Three times in each spectrophotometer, a small mirror or grating must stand on a vertical 5 mm shaft, with the centre of its face on the shaft's axis. With 1,500 instruments a year that makes 4,500 of this part.

The optic is bonded in a round cup, 28 mm across and 8 mm deep. The cup's flat back is 11 mm behind the axis and has an M3 thread in its middle. The optic's centre is 23.5 mm above the part's underside. During alignment the cup must tilt both ways, move a little for focus, and turn in its own plane; afterwards it must stay put. The shafts are a motor's, a fixed pin and a pivot, and end 7.5 to 10 mm above the underside. On the motor, the part's back swings over the heads of the motor's M3 screws, which lie 18.4 mm from the axis and reach 1.4 mm above the underside. The part must clamp at any angle and leave the front of the optic open.

At 4,500 a year an L-shaped section pays: 6063 is extruded to the profile, sawn into 22 mm lengths and drilled. No milling is needed, and black anodising keeps stray light down.

The foot is 8 mm high, which leaves 1.5 mm below the cup. From 8 mm behind the axis its underside steps up by 2.5 mm, and so clears the motor's screw heads by 1.1 mm. It has a 5 mm bore for the shaft and an M3 set screw from the front, halfway up.

The upright is 4.5 mm thick and its face is 12 mm behind the axis, so 1 mm is free behind the cup. A screw through a 3.4 mm hole pulls the cup back against three M3 screws on an 8 mm radius. Driving all three moves the focus; driving one tilts the cup. The top screw acts 12 mm from the line of the other two, so one turn is 0.5 / 12 rad, or 2.4°. With the pulling screw slackened, the cup turns in its plane.

CAD program (CadQuery, mm):

```python
"""Optic holder. Carries a mirror or the grating with its face on the axis. One screw pulls the cup against three that set tilt and focus; the cup turns on it to set the grooves upright."""

from math import cos, radians, sin
import cadquery as cq


def polar(r, angle, centre=(0, 0)):
    return centre[0] + r * cos(radians(angle)), centre[1] + r * sin(radians(angle))


SEAM = 74
BEAM_Z = 98.5
BEAM_H = BEAM_Z - SEAM

SIDE, REAR = "YZ", "XZ"  # sketches in (y, z) run along +x, those in (x, z) along -y
HOLDER_FOOT, HOLDER_FACE, HOLDER_BACK, HOLDER_L, OPTIC_H = 8, -12, -16.5, 22, BEAM_H - 1
HOLDER = [(-8, 0), (8, 0), (8, HOLDER_FOOT), (HOLDER_FACE, HOLDER_FOOT), (HOLDER_FACE, 36), (HOLDER_BACK, 36), (HOLDER_BACK, 2.5), (-8, 2.5)]
ADJUSTERS = [polar(8, 90 + 120 * k, (0, OPTIC_H)) for k in range(3)]


def set_screw_hole(z):
    return cq.Workplane(SIDE).center(0, z).circle(3 / 2).extrude(15)


back = cq.Workplane(SIDE, origin=(HOLDER_BACK, 0, 0))

result = (
    cq.Workplane(REAR)
    .polyline(HOLDER)
    .close()
    .extrude(HOLDER_L / 2, both=True)
    .cut(cq.Workplane("XY").circle(5 / 2).extrude(HOLDER_FOOT))
    .cut(set_screw_hole(HOLDER_FOOT / 2))
    .cut(back.pushPoints([(0, OPTIC_H)]).circle(3.4 / 2).extrude(HOLDER_FACE - HOLDER_BACK))
    .cut(back.pushPoints(ADJUSTERS).circle(3 / 2).extrude(HOLDER_FACE - HOLDER_BACK))
)
```
